Two upright webs, each 30 mm thick, carry the boom of a 21-tonne excavator. Their inner faces are 492 mm apart. Design the plate that ties them together below the boom's foot.

Datum: the swing axis and the ground. The base plate's top is at 1,055 mm. The boom's pin is 120 mm ahead of the axis at 1,800 mm, and the boom's heel turns in a radius of 135 mm round it. The webs' front edge rises from 520 mm ahead at 1,290 mm high to 160 mm ahead at about 2,000 mm. Stay behind that edge.

When the machine slews, its 68 kNm reaches the webs as a couple: 138 kN forward on one, 138 kN back on the other. Assume that your plate takes all of it as shear along its edges. Outdoors, painted with the frame. 100 a year.

The couple tries to slide one web past the other, so I want a shear panel welded to both along its full length. It is one flat blank of S355, 492 mm wide to fill the gap, 520 mm long and 15 mm thick. It leans back as it rises from the base plate, which keeps it behind the webs' front edge and well under the boom's heel.

A window of 260 × 220 mm takes out about 6 kg of a 30 kg plate. What remains along the length is two strips of 150 mm, so the shear there is 138,000 / (300 × 15) = 31 MPa. Each strip also bends across the window: 69 kN × 130 mm / 56,250 mm³ = 159 MPa, under half the yield of S355. The window's corners have a 60 mm radius, because a sharp corner in a shear panel is where a crack would start.

A laser cuts outline and window in one go, and nothing needs machining.

The model, in build123d:

```python
"""Web tie plate, drawn flat. The origin is midway between the webs, at the foot of the plate's rear face; y runs up the plate and z out of its front.
In the machine that foot stands on the base plate, 480 mm ahead of the swing axis, and the plate leans back 34 degrees from upright."""

import math
from build123d import *

CUT = Mode.SUBTRACT
WEB_IN = 246


def run(spots, radii, closed):
    """Lines through the spots, with an arc at each corner that has a radius."""
    corners = []
    for k, (spot, radius) in enumerate(zip(spots, radii)):
        if radius and (closed or 0 < k < len(spots) - 1):
            back, on = (spots[k - 1] - spot).normalized(), (spots[(k + 1) % len(spots)] - spot).normalized()
            half = math.radians(back.get_angle(on)) / 2
            corners.append((spot + back * (radius / math.tan(half)), spot + (back + on).normalized() * (radius / math.sin(half) - radius), spot + on * (radius / math.tan(half))))
        else:
            corners.append((spot,))
    edges = []
    for corner, following in zip(corners, corners[1:] + [corners[0] if closed else None]):
        edges += [Edge.make_three_point_arc(*corner)] if len(corner) == 3 else []
        edges += [Edge.make_line(corner[-1], following[0])] if following and (following[0] - corner[-1]).length > 1e-5 else []
    return edges


def oblong(u0, u1, v0, v1, radius=0):
    return [(u0, v0, radius), (u1, v0, radius), (u1, v1, radius), (u0, v1, radius)]


def level(along, at):
    """The sketch plane across an axis: (u, v) is (y, z) across X, (x, z) across Y and (x, y) across Z."""
    return {"X": Plane.YZ.offset(at), "Y": Plane.XZ.offset(-at), "Z": Plane.XY.offset(at)}[along]


def sketch(outline, plane=Plane.XY):
    edges = outline if isinstance(outline[0], Edge) else run([Vector(p[:2]) for p in outline], [p[2] if len(p) > 2 else 0 for p in outline], True)
    with BuildSketch(plane) as drawn:
        make_face(edges)
    return drawn.sketch


def pad(outline, low, high, along="Z", mode=Mode.ADD):
    extrude(sketch(outline, level(along, low)), high - low, dir=[axis == along for axis in "XYZ"], mode=mode)


with BuildPart() as part:
    pad(oblong(-WEB_IN, WEB_IN, 0, 520), 0, 15)
    pad(oblong(-130, 130, 150, 370, 60), 0, 15, mode=CUT)

result = part.part
```
